- A turbomolecular pump needs half-rings of fixed blades that catch molecules from one rotor row and pass them down to the next.
- Two stages of two halves use this part: 8,000 a year.
- Height 0 is the ring it lies on. A second ring clamps it from above, between 114 and 118 mm diameter, with a skirt of 118.05 mm bore round it.
- Rotor hub: 34 mm across. The row above starts at +4.4 mm; in one of the stages a row below ends at -0.8 mm.
- Rotor blades reach from 64 to 112 mm diameter at 23 or 26 degrees. They turn anticlockwise from above, upper edges leading.
- The rotor is in place first, so each half slides in from the side.
- High vacuum, baked at 80 °C. In normal running it carries only the clamping and slight gas forces.

At 8,000 a year with hardly any load, thin folded blades will do. A progressive die cuts and bends each half from 0.3 mm 304 sheet, which needs no coating in vacuum.

Eighteen blades fold up from radial spokes at 24 degrees, close to the rotor's own angles but leaning the other way. Their tips rise 3.3 mm, which leaves 1.1 mm under the row above. With 15 longer blades at that angle they would rise 4.1 mm and leave only 0.3 mm.

Inside the blades a plain web runs in to a 36 mm bore. It clears the hub by 1 mm and closes the area beneath the rotor's solid discs to gas flowing back.

Five tabs, each 14 mm wide, reach out to 117.9 mm diameter, where the rings pinch them inside the skirt. Each half stops 0.05 mm short of the centre line, so a pair closes round the hub without butting.

The model, in FreeCAD:

```python
"""Middle stator."""

import math

import FreeCAD as App
import Part
from FreeCAD import Vector

RING_BORE_R = 57
NEST_R = 59
SHEET, BEND_R, BEND_K, SPOKE, SLIT, SPLIT = 0.3, 0.3, 0.38, 1.3, 0.5, 0.05
STATOR_R, STATOR_TIP_R, TABS, TAB_W, STATOR_ARC = 56.6, 55, 5, 14, 178
STATORS = {"lower": (34, 39.5, 20, 20), "middle": (18, 29.5, 18, 24), "upper": (18, 29.5, 15, 32)}

O = Vector(0, 0, 0)
Z = Vector(0, 0, 1)


def prism(points):
    """Sheet-thick plate on z = 0 with the given corners."""
    return Part.Face(Part.makePolygon(points + points[:1])).extrude(Z * SHEET)


def half_disc(radius):
    """Sheet-thick half disc on the +x side."""
    return Part.makeCylinder(radius, SHEET, O, Z, 180).rotated(O, Z, -90)


def stator_opening(kind, inset=0):
    """Corners of the opening beside the spoke on +x; inset by the slit, they are the flat blade's."""
    _, root, count, _ = STATORS[kind]
    ends = (root + inset, STATOR_TIP_R - inset)
    turn = App.Rotation(Z, -STATOR_ARC / count)
    free = [turn.multVec(Vector(r, SPOKE / 2 + inset, 0)) for r in ends]
    return [Vector(ends[1], -SPOKE / 2, 0), Vector(ends[0], -SPOKE / 2, 0), *free]


def stator_spokes(kind):
    count = STATORS[kind][2]
    return [STATOR_ARC * ((i + 1) / count - 0.5) for i in range(count)]


def stator_outline(kind):
    tab = Part.makeBox(10, TAB_W, SHEET, Vector(RING_BORE_R - 5, -TAB_W / 2, 0))
    tabs = [tab.rotated(O, Z, 90 / TABS - 90 + i * 180 / TABS) for i in range(TABS)]
    outline = half_disc(STATOR_R).fuse(tabs)
    outline = outline.common(half_disc(NEST_R - SPLIT))
    outline = outline.cut(half_disc(STATORS[kind][0]))
    side = Part.makeBox(NEST_R, 2 * NEST_R, SHEET, Vector(SPLIT, -NEST_R, 0))
    return outline.common(side).removeSplitter()


kind = "middle"

angle = STATORS[kind][3]
tip, root, *free = stator_opening(kind, SLIT)
used = math.radians(angle) * (BEND_R + BEND_K * SHEET)
fold = Vector(0, tip.y, SHEET + BEND_R)
fold_dir = Vector(-1, 0, 0)

up = Z * SHEET
section = Part.Face(Part.makePolygon([root, tip, tip + up, root + up, root]))
bend = section.revolve(fold, fold_dir, angle)
flat = prism([tip, root, *[p + Vector(0, used, 0) for p in free]])
blade = bend.fuse(flat.rotated(fold, fold_dir, angle)).removeSplitter()

spokes = stator_spokes(kind)
opening = prism(stator_opening(kind))
half = stator_outline(kind).cut([opening.rotated(O, Z, at) for at in spokes])
half = half.fuse([blade.rotated(O, Z, at) for at in spokes]).removeSplitter()

result = half
Part.show(result)
```
